- One finger of a robot's parallel gripper. 40 a year.
- Datum: the inner link's pivot; x forward, y outward from the gripper's middle plane, z along the pivots.
- A second link holds the finger at (-12, 21). Both links are 80 mm long, 25.7 mm wide at their ends and at most 6.5 mm in radius there. They swing from 19° inward to 80° outward of straight ahead.
- Pivots: shoulder screws, 6 mm by 31 mm, then 5 mm of M5 thread. Their heads lie on the -z side.
- Shut, the inner pivot stands 11 mm from the middle plane, where the grip faces meet. A 3 mm rubber pad is glued on.
- The inner link is driven with up to 25 N m.
- Objects may be held at the very tip, about 80 mm ahead of the pivot. The tip also picks up wire: under 20 mm wide.
- Rain, dirt, -20 to 45 °C.

The worst case is a wide object held at the tip. With the links at 80°, 25 N m press with 25 / (0.08 × cos 80°) = 1,800 N. Held 82 mm ahead of the pivot, that loads the inner pivot with about 11 kN, or some 220 MPa at the M5 thread. So I mill the finger from aluminium 7075-T6.

The grip face lies at y = -8, which leaves room for the pad. Behind it the finger is a wedge, 6 mm thick at the tip and deepest at the root, with a rib down the middle: it follows the bending moment.

A slot 26 mm wide takes both links and leaves cheeks of 5 mm, so the screws' 31 mm shoulders end where the far cheek's thread begins. The slot is open on both sides, as the links swing through it. The holes are reamed and tapped in line, in a jig.

From x = 48 the finger narrows from 36 to 16 mm at the tip. Tumbling breaks the edges.

The part in OpenSCAD (millimetres):

```openscad
// Left finger.

$fn = 96;
eps = 0.01;

PALM_HALF = 13;
PALM_PLATE_T = 5;
PALM_TOP = PALM_HALF + PALM_PLATE_T;
OUTER_PIVOT = [-12, 21];
PIVOT_D = 6;
FINGER_TIP = 82;
FINGER_CREASE = 48;
FINGER_FACE = -8;
FINGER_SLOT = 8;
TIP_HALF = 8;

function unit(v) = v / norm(v);
function xy(c) = [c[0], c[1]];

// The points that round corner p, between its neighbours, by radius r.
function rounded(before, p, after, r) =
    let (
        a = unit(before - p),
        b = unit(after - p),
        half = acos(a * b) / 2,
        centre = p + unit(a + b) * r / sin(half),
        start = atan2(-a[1], -a[0]) - 90,
        sweep = 180 - 2 * half,
        steps = ceil(sweep / 360 * $fn)
    )
    [for (i = [0 : steps])
        let (t = start + sweep * i / steps)
        centre + r * [cos(t), sin(t)]];

// A convex face through corners [x, y], counterclockwise; a third number rounds that corner.
module outline(corners) {
    n = len(corners);
    polygon([
        for (k = [0 : n - 1])
            let (c = corners[k])
            each len(c) > 2
                ? rounded(xy(corners[(k + n - 1) % n]), xy(c), xy(corners[(k + 1) % n]), c[2])
                : [c]
    ]);
}

// Extrudes a face from z0 to z1.
module prism(z0, z1) {
    translate([0, 0, z0])
        linear_extrude(z1 - z0)
            children();
}

module drilled(places, d, z0, z1) {
    for (p = places)
        translate([p[0], p[1], z0 - eps])
            cylinder(d = d, h = z1 - z0 + 2 * eps);
}

module finger_side(back) {
    polygon([
        [back, -PALM_TOP], [FINGER_CREASE, -PALM_TOP],
        [FINGER_TIP, -TIP_HALF], [FINGER_TIP, TIP_HALF],
        [FINGER_CREASE, PALM_TOP], [back, PALM_TOP]
    ]);
}

// top: the side, along z, on which the pivots' heads lie.
module finger(top) {
    heel = OUTER_PIVOT[0] - 8;
    pivots = [[0, 0], OUTER_PIVOT];

    difference() {
        intersection() {
            union() {
                prism(-PALM_TOP, PALM_TOP)
                    outline([
                        [-7, FINGER_FACE, 2], [FINGER_TIP, FINGER_FACE], [FINGER_TIP, -2],
                        [-6, 30, 12], [heel, 30, 6], [heel, 15, 6]
                    ]);
                prism(-TIP_HALF + 1, TIP_HALF - 1)
                    outline([[FINGER_SLOT, 0], [FINGER_TIP, -2], [36, 24, 20], [FINGER_SLOT, 28]]);
            }
            rotate([90, 0, 0])
                prism(-40, 40)
                    finger_side(heel);
        }
        translate([heel - eps, -40, -PALM_HALF])
            cube([FINGER_SLOT - heel + eps, 80, 2 * PALM_HALF]);
        drilled(pivots, top < 0 ? PIVOT_D : 5, -PALM_TOP, -PALM_HALF);
        drilled(pivots, top < 0 ? 5 : PIVOT_D, PALM_HALF, PALM_TOP);
    }
}

finger(-1);
```
